- Carries and drives one wheel of a small duct crawler. 480 a year.
- Datum: outboard face of the outer bearing; plus is outboard.
- Two 686 bearings (6 x 13 x 5 mm) fill 0 to −5 and −20 to −25, with a spacer between. The axle must hold their inner rings together; a DIN 6799 size 4 clip, 0.7 mm thick, is available for the inboard end.
- Felt seal of 8 mm bore between 2.8 and 4.6, in a plate with a 9 mm hole.
- Chain sprocket, 6 mm bore, from 4.6 to 21.5; M4 set screw at 17.5; chain plane at 10.5.
- Wheel hub and rim, 6 mm bore, from 21.5 to 35.5, driven by a 2 mm cross pin at 23 and held by an M4 locknut 5.7 mm high.
- Torque 0.65 N m, 1.9 N m peak. Chain pull up to 138 N. Wheel load 15 N down and 10 N sideways, at 33, tyre radius 41 mm.
- Dusty, sometimes damp.

Damp ducts and a ground bearing fit call for stainless steel, and 303 turns well. The axle is turned, gets its flat and pin hole on the mill, and is ground on the journal to 6.004 mm for a k5 fit.

An 8 mm collar from 0 to 4.6 does three jobs. The outer bearing stops on its inner side, the sprocket on its outer side, and the felt runs on it. The clip's groove at −25 closes the bearing stack. Against the collar the journal has an undercut, 1 mm wide and 0.1 mm deep, where the grinding wheel runs out; the outer bearing keeps 4 mm of its 5 mm seat. Without the undercut, the wheel can't reach the corner. A radius left there, if larger than the bearing's own 0.2 mm corner, holds the bearing off the collar, and the clip has only 0.05 mm to spare in its groove.

Bending is worst at the outer bearing. The chain pulls with 138 N only when the wheel is held against the peak torque, and then the tyre is pushed with 1,900 / 41 = 46 N as well: 138 x 13 + 46 x 35.5 + 15 x 35.5 + 10 x 41 = 4,370 N mm if all act in one plane. On 6 mm that is about 206 N/mm². The undercut's inboard edge, with 4,070 N mm on 5.8 mm, sees about 212. Annealed 303 yields at about 240, but may be sold with as little as 190, and then the axle bends. It must be turned from cold-drawn 303 bar with a yield strength of at least 350 N/mm², which leaves 350 / 212 = 1.65.

Beyond the collar the shaft is 5.98 mm, so that sprocket, hub and rim slide on. A flat 6 mm long, 2.5 mm from the axis, takes the set screw. The M4 end starts at 34.5, inside the rim, so the nut clamps the rim and never runs out of thread.

The part in build123d (millimetres):

```python
"""Stub axle, from its inboard end at z = 0, with +z outboard; the brief's datum lies at z = 27.5.

The stations along it (AXLE_START, TUBE_END, SPROCKET_X and so on) count from the crawler's middle, where the datum is TUBE_END, 46.5.
"""

from build123d import *

LEAD = 0.3  # lead-in chamfer of seats and spigots
INNER_X = 45
TUBE_RECESS = 1.5
TUBE_END = INNER_X + TUBE_RECESS
BEARING_BORE = 6
BEARING_W = 5
SPACER_L = 15
AXLE_START, AXLE_END = 19, 89.5
INNER_BEARING_X = TUBE_END - 2 * BEARING_W - SPACER_L
SPROCKET_X = 51.1
SET_SCREW_X = 64
PIN_X, THREAD_X = 69.5, 81
JOURNAL_D = BEARING_BORE + 0.004  # ground to k5
UNDERCUT_D, UNDERCUT_W = JOURNAL_D - 0.2, 1  # the grinding wheel runs out here, short of the collar
COLLAR_D = 8
SHAFT_D = 5.98
FLAT_AT = 2.5
FLAT_L = 6
PIN_D = 2
CLIP_GROOVE_D = 4
CLIP_GROOVE_W = 0.75
RELIEF_D, RELIEF_W = 3, 1.5
DOWN = (Align.CENTER, Align.CENTER, Align.MAX)


def section(points):
    """Half section of a round piece, from (radius, z) corners."""
    with BuildSketch(Plane.XZ) as sketch:
        with BuildLine():
            Polyline(*points, close=True)
        make_face()
    return sketch.sketch


def bore(d, depth):
    Cylinder(d / 2, depth, align=DOWN, mode=Mode.SUBTRACT)


def facing(way, points):
    """Places for holes that are drilled into a face that looks this way."""
    return Locations(*[Location(Plane(point, z_dir=way)) for point in points])


def ring(outside, inside, height):
    with BuildPart() as piece:
        with BuildSketch():
            Circle(outside / 2)
            Circle(inside / 2, mode=Mode.SUBTRACT)
        extrude(amount=height)
    return piece.part


AXLE_OUTLINE = [(r, x - AXLE_START) for r, x in [
    (JOURNAL_D / 2 - LEAD, AXLE_START), (JOURNAL_D / 2, AXLE_START + LEAD), (JOURNAL_D / 2, TUBE_END - UNDERCUT_W),
    (UNDERCUT_D / 2, TUBE_END - UNDERCUT_W), (UNDERCUT_D / 2, TUBE_END), (COLLAR_D / 2, TUBE_END),
    (COLLAR_D / 2, SPROCKET_X), (SHAFT_D / 2, SPROCKET_X), (SHAFT_D / 2, THREAD_X - LEAD), (SHAFT_D / 2 - LEAD, THREAD_X),
    (2, THREAD_X), (2, AXLE_END - 0.5), (1.5, AXLE_END)]]

with BuildPart() as axle:
    revolve(section([(0, 0), *AXLE_OUTLINE, (0, AXLE_END - AXLE_START)]), Axis.Z)
    for d, start, width in ((CLIP_GROOVE_D, INNER_BEARING_X - CLIP_GROOVE_W, CLIP_GROOVE_W), (RELIEF_D, THREAD_X, RELIEF_W)):
        with Locations((0, 0, start - AXLE_START)):
            add(ring(COLLAR_D, d, width), mode=Mode.SUBTRACT)
    with Locations((FLAT_AT + 1, 0, SET_SCREW_X - AXLE_START)):
        Box(2, COLLAR_D, FLAT_L, mode=Mode.SUBTRACT)
    with facing((1, 0, 0), [(COLLAR_D / 2, 0, PIN_X - AXLE_START)]):
        bore(PIN_D, COLLAR_D)

result = axle.part
```
